A robot stand needs two upper rails, front and rear, to carry its table. Each rests on two legs, 50 mm square, whose middles are 550 mm apart and whose tops are 855 mm above the floor. The table plate, 600 mm square, lies on the rail with its underside at 905 mm. Two cross rails, 500 mm long, meet the rail's inner face at its ends. Everything is welded together and painted.

The worst load comes when the robot's shoulder runs into its end stop: 9 kN up or down, near the middle of the rail. Its ends lie flush with the stand's sides and must not let in oil or dust. Yearly need: 600.

Leg tops and table leave exactly 50 mm of height, so I take 50 mm square tube, sawn to the stand's full 600 mm. Running over both legs, the rail caps their open ends and rests on them directly; a shorter rail between the legs would hang on its welds.

The wall is settled by bending. Taken as a simple beam, 9 kN in the middle of 550 mm gives 1.24 kN m. Tube with a 2.5 mm wall has a section modulus of 6,770 mm³, so the stress is about 183 MPa against 235 for S235. That leaves out the table plate welded along the top, which shares the load.

There are no holes, so the saw cut is the only operation. The ends stay open as 45 mm squares, which take standard push-in plugs.

The part in OpenSCAD (millimetres):

```openscad
// Long rail, drawn standing on end: its length runs up z, from one sawn end at z = 0.

$fn = 96;

eps = 0.01;

STAND = 600;
TUBE = 50;
TUBE_WALL = 2.5;
TUBE_R = 5;

module rounded_square(size, r) {
    offset(r) square(size - 2 * r, center = true);
}

module tube(length) {
    difference() {
        linear_extrude(length) rounded_square(TUBE, TUBE_R);
        translate([0, 0, -eps])
            linear_extrude(length + 2 * eps)
                rounded_square(TUBE - 2 * TUBE_WALL, TUBE_R - TUBE_WALL);
    }
}

tube(STAND);
```
